Between two walls 22 mm apart, this compound gear turns on a fixed 2 mm steel axle and passes a toy's drive from a nylon 10-tooth pinion to two gears on a crankshaft, at 3.6:1 on the way in and 4.1:1 and 4.2:1 on the way out. Taking the right wall as datum, the driving pinion lies at 15.4 to 19.9 mm on an axle 11.5 mm away; the crankshaft, 13 mm away, carries a 41-tooth acetal gear at 0.35 to 2.75 mm and a 42-tooth nylon gear at 3.05 to 5.45 mm that slides 4 mm further in mesh, with a hub of 3.8 mm radius that then reaches 15.95 mm. Behind its teeth the sliding gear has a disc of 9.5 mm radius and then a cam of 6 mm radius, which reach 10.55 and 13.5 mm when it is pushed over. All teeth are module 0.5 and 20°; the driving pinion and the 41-tooth gear have a profile shift of +0.3, the 42-tooth gear one of -0.3. It runs greased at 310 rpm, its small teeth take 12 N for a moment, and we need 200,000 a year.

The sliding gear settles the length. Pushed over, its teeth end at 9.45 mm, so the ten-tooth pinion runs to 9.85 mm and drives both gears in every position.

The 36-tooth wheel has a tip radius of 9.35 mm. With the sliding hub's 3.8 mm that makes 13.15 mm, more than the 13 mm between the axles, so the wheel starts at 17 mm, beyond the hub's reach. A plain waist joins the two. The sliding gear's disc leaves it 13 - 9.5 = 3.5 mm of radius, and it has 3.2 mm there.

At 12 N a pinion tooth sees about 12 / (2.4 x 0.5 x 0.28) = 36 MPa, which acetal bears for a moment. It also runs well on steel and nylon; against the acetal gear it depends on the grease.

The part is injection moulded and gated on its hub. The long pinion tapers slightly so that it leaves the mould. The 2.08 mm bore is straight for 13 mm and opens a little toward both ends, where two core pins draw out.

CAD program (CadQuery, mm):

```python
"""Middle gear. Its long pinion drives the 41-tooth gear, and the sliding 42-tooth gear wherever that stands.

z runs along the axle from midway between the walls: the right wall is at z = -11, the left one at z = 11.
"""

import math
import cadquery as cq

PIN_DRAFT = 0.55
PLAY = 0.15
RUN = 0.08
MODULE, PRESSURE, PROFILE_SHIFT, BACKLASH = 0.5, 20, 0.3, 0.07
PINION_TEETH = 10
MIDDLE_TEETH = 36
FACE, PINION_ADDENDUM = 2.4, 0.92
AXLE_D = 2
MIDDLE_WHEEL_X = 6
LONG_PINION = 9.7
GEAR_HUB_D = 4.4
MIDDLE_WAIST_D = 6.4
MIDDLE_LAND, LONG_PINION_FULL = (-7.5, 5.5), 0.04  # z of the straight part of its bore; how much fuller the drafted teeth are at their foot
BOX_IN = 11


def polar(centre, r, angle):
    return centre[0] + r * math.cos(math.radians(angle)), centre[1] + r * math.sin(math.radians(angle))


GEAR_X = BOX_IN - PLAY
AXLE_BORE = AXLE_D + RUN


def gear_outline(teeth, shift, z, inset=0):
    """An involute wheel with a tooth on +x."""
    pitch, angle = MODULE * teeth / 2, math.radians(PRESSURE)
    base, root, tip = pitch * math.cos(angle), *(pitch + MODULE * (shift + rise) - inset for rise in (-1.25, PINION_ADDENDUM if teeth == PINION_TEETH else 1))
    thick = MODULE * (math.pi / 2 + 2 * shift * math.tan(angle)) - BACKLASH - 2 * inset / math.cos(angle)

    def half(r):
        roll = math.acos(min(base / r, 1))
        return math.degrees(thick / (2 * pitch) + math.tan(angle) - angle - math.tan(roll) + roll)

    def at(r, a):
        return polar((0, 0), r, a)

    middle = (base + tip) / 2
    outline = cq.Workplane("XY", origin=(0, 0, z)).moveTo(*at(root, -half(base)))
    for k in range(teeth):
        a = 360 * k / teeth
        if k:
            outline = outline.lineTo(*at(root, a - half(base)))
        outline = (
            outline.lineTo(*at(base, a - half(base)))
            .threePointArc(at(middle, a - half(middle)), at(tip, a - half(tip)))
            .lineTo(*at(tip, a + half(tip)))
            .threePointArc(at(middle, a + half(middle)), at(base, a + half(base)))
            .lineTo(*at(root, a + half(base)))
        )
    return outline.close()


def turned(profile):
    """A solid of revolution about z, from (radius, z) points."""
    return cq.Workplane("XZ").polyline(profile).close().revolve(360, (0, 0, 0), (0, 1, 0))


def bore(d, z0, z1, land, widening=0.06, lead_in=0.3):
    """A through hole about z, straight along its land, with a lead-in at each end."""
    r = d / 2
    hole = turned([(0, z0), (r + widening, z0), (r, land[0]), (r, land[1]), (r + widening, z1), (0, z1)])
    for end, inward in ((z0, 1), (z1, -1)):
        cone = cq.Solid.makeCone(r + lead_in, r, lead_in, cq.Vector(0, 0, end), cq.Vector(0, 0, inward))
        hole = hole.union(cq.Workplane(obj=cone))
    return hole


lean = LONG_PINION * math.tan(math.radians(PIN_DRAFT))
pinion = cq.Solid.makeLoft(
    [gear_outline(PINION_TEETH, PROFILE_SHIFT, z - GEAR_X, inset - LONG_PINION_FULL).val() for z, inset in ((0, lean), (LONG_PINION, 0))],
    True,
)
waist_and_hub = turned([
    (0, LONG_PINION - GEAR_X),
    (MIDDLE_WAIST_D / 2, LONG_PINION - GEAR_X),
    (MIDDLE_WAIST_D / 2 + 0.1, MIDDLE_WHEEL_X),
    (GEAR_HUB_D / 2 + 0.1, MIDDLE_WHEEL_X + FACE),
    (GEAR_HUB_D / 2, GEAR_X),
    (0, GEAR_X),
])

result = (
    gear_outline(MIDDLE_TEETH, -PROFILE_SHIFT, MIDDLE_WHEEL_X)
    .extrude(FACE)
    .union(waist_and_hub)
    .union(cq.Workplane(obj=pinion))
    .cut(bore(AXLE_BORE, -GEAR_X, GEAR_X, MIDDLE_LAND))
)
```
